Three joints of a rover's arm use the same worm gearbox. This part joins the gear motor to the housing and shuts in the worm's bearing.

1. Housing, with its end face as datum: four M3 threads, 8 mm deep, at ±15.5 mm in both directions from the worm's axis. A 22 × 32 mm shim on the bearing lies flush with the face.
2. Motor: 36 mm in diameter, pilot 22 × 2.5 mm, four M3 threads 7 mm deep on a 28 mm circle. The 8 mm shaft is 20 mm long, with a key from 7 to 19 mm off the motor's face.
3. The worm's keyed bore starts at the datum; its keyway is 15 mm deep.
4. Peak loads: 9.8 N m of motor torque, and 4.3 kN of worm thrust toward the motor.
5. Motor and worm must share one axis.
6. Three are needed a year.

The thrust governs here, not the torque. It reaches this plate through bearing and shim, and pulls 1.07 kN on each housing screw, or 213 MPa in an M3.

The plate is 38 mm square, of 5 mm 6061. Across the motor's screw holes the peak load bends it with 15 N m: about 570 MPa beside the countersinks if it stood alone, too much for 6061. The motor's face, screwed against it, must share this, which is to be tested. The thickness takes the 2.5 mm pilot and puts the whole key inside the worm, from 2 to 14 mm deep.

The motor's screws enter from the housing side, so they are countersunk and the shim lies flat over them. They sit on the square's axes and the housing's screws in its corners, where cap heads clear the motor by 1.2 mm.

The outline is cut by laser. The centre hole is then reamed to 22.03 mm, because it centres the motor on the plate. The plate itself has 0.2 mm of play each way on the housing's screws. So the motor is screwed on first, its shaft in the worm's bore centres the plate, and only then are the housing's screws tightened.

The model, in FreeCAD:

```python
"""Motor adapter."""

import FreeCAD as App
import Part
from FreeCAD import Vector
from math import cos, radians, sin

CLEAR = {3: 3.4, 4: 4.5, 5: 5.5}  # ISO 273 medium
SUNK_HEAD = {3: 6.72, 4: 8.96, 5: 11.2}  # ISO 10642
PILOT_PLAY = 0.03
ARM_MOTOR = (36, 44, 110, 22, 28, 3, 8, 20, 2, 12)
ADAPTER_W, ADAPTER_T, ADAPTER_SCREW = 38, 5, 15.5
Z = Vector(0, 0, 1)


def polar(radius, angle):
    return radius * cos(radians(angle)), radius * sin(radians(angle))


def circle(diameter, count, start=45):
    """The places of a bolt circle."""
    return [polar(diameter / 2, start + k * 360 / count) for k in range(count)]


def turned(points):
    """A (radius, z) outline revolved about z."""
    outline = [Vector(r, 0, z) for r, z in points]
    return Part.Face(Part.makePolygon(outline + outline[:1])).revolve(Vector(), Z, 360)


def sunk_profile(d, depth):
    head, hole = SUNK_HEAD[d] / 2, CLEAR[d] / 2
    return [(0, 0), (head, 0), (hole, hole - head), (hole, -depth), (0, -depth)]


ADAPTER_SCREWS = [(x * ADAPTER_SCREW, y * ADAPTER_SCREW) for x in (1, -1) for y in (1, -1)]


def motor_holes(motor, depth, start=45):
    """A motor's pilot bore and sunk screws, down -z; the motor lies behind."""
    pilot = Part.makeCylinder((motor[3] + PILOT_PLAY) / 2, depth, Vector(0, 0, -depth))
    screw = turned(sunk_profile(motor[5], depth))
    return pilot.multiFuse([screw.translated(Vector(x, y, 0)) for x, y in circle(motor[4], 4, start)])


def make_motor_adapter():
    """z = 0 lies on the housing."""
    adapter = Part.makeBox(ADAPTER_W, ADAPTER_W, ADAPTER_T, Vector(-ADAPTER_W / 2, -ADAPTER_W / 2, 0))
    corners = [e for e in adapter.Edges if e.BoundBox.ZLength > ADAPTER_T / 2]
    adapter = adapter.makeFillet(2, corners)
    adapter = adapter.cut([Part.makeCylinder(CLEAR[3] / 2, ADAPTER_T, Vector(x, y, 0)) for x, y in ADAPTER_SCREWS])
    holes = motor_holes(ARM_MOTOR, ADAPTER_T, 0).rotated(Vector(), Vector(1, 0, 0), 180)
    return adapter.cut(holes).removeSplitter()


result = make_motor_adapter()
Part.show(result)
```
